A trim piece is wanted for the roof of a wafer grinder, on the left front corner above the operator's screen. It lies on the 1.9 mm roof sheet, 2.1 m above the floor.

Take the point where the outer front and left planes would meet as datum. The corner itself is cut off by a 20 mm chamfer, and the trim should follow the roof's edge there without a step.

It must be held from below, with nothing visible on top. Under the roof the skin takes up the outermost 1.9 mm, and the frame tubes begin 25 mm in from both planes, so only the strip between them is free.

It carries no load beyond a hand or a cleaning cloth. Cleanroom air, 20 to 25 °C. We build 40 machines a year with one cap each.

At 40 a year a mould would not pay, so the cap is milled from black acetal plate, which cuts cleanly and needs no paint. It measures 78 × 78 mm and is 13 mm thick, with the roof's 20 mm chamfer on the outer corner. Upright edges are rounded to 3 mm and the top edge is broken by 1 mm.

Two blind M4 threads in the underside hold it. They lie 14 mm in from one outer plane and 60 mm from the other, mirrored about the diagonal. A 7 mm screw head there spans 10.5 to 17.5 mm, which is inside the free strip between skin and frame tubes.

The threads are 8 mm deep and their drillings 10.1 mm, so 2.9 mm of material stays above them and the top is unbroken. An M4 × 8 screw through the 1.9 mm roof gets 6.1 mm of thread.

The part in OpenSCAD (millimetres):

```openscad
// Corner cap. x = 0 is the middle of the grinder, so the datum corner lies at [-HALF, 0];
// y runs to the rear from the front plane, and z up from the top of the roof sheet.

$fn = 96;

HALF = 820;
CHAMFER = 20;
CAP = 78;
CAP_HOLES = [[-806, 60], [-760, 14]];
THICKNESS = 13;
CORNER_R = 3;
EDGE = 1;          // chamfer around the top face
M4_PITCH = 0.7;
eps = 0.01;

// Centres of the corner rounds
inset = CORNER_R * tan(22.5);
CORNERS = [
    [-HALF + CORNER_R, CAP - CORNER_R],
    [-HALF + CORNER_R, CHAMFER + inset],
    [CHAMFER - HALF + inset, CORNER_R],
    [CAP - HALF - CORNER_R, CORNER_R],
    [CAP - HALF - CORNER_R, CAP - CORNER_R]
];

module plate() {
    hull()
        for (p = CORNERS)
            translate(p) {
                cylinder(r = CORNER_R, h = THICKNESS - EDGE);
                cylinder(r = CORNER_R - EDGE, h = THICKNESS);
            }
}

// A tapped hole up from z = 0, drilled three pitches deeper than the thread.
module tapped(m, depth, pitch) {
    translate([0, 0, -eps]) {
        cylinder(d = m, h = depth + eps);
        cylinder(d = m - pitch, h = depth + 3 * pitch + eps);
    }
}

difference() {
    plate();
    for (p = CAP_HOLES)
        translate(p) tapped(4, 8, M4_PITCH);
}
```
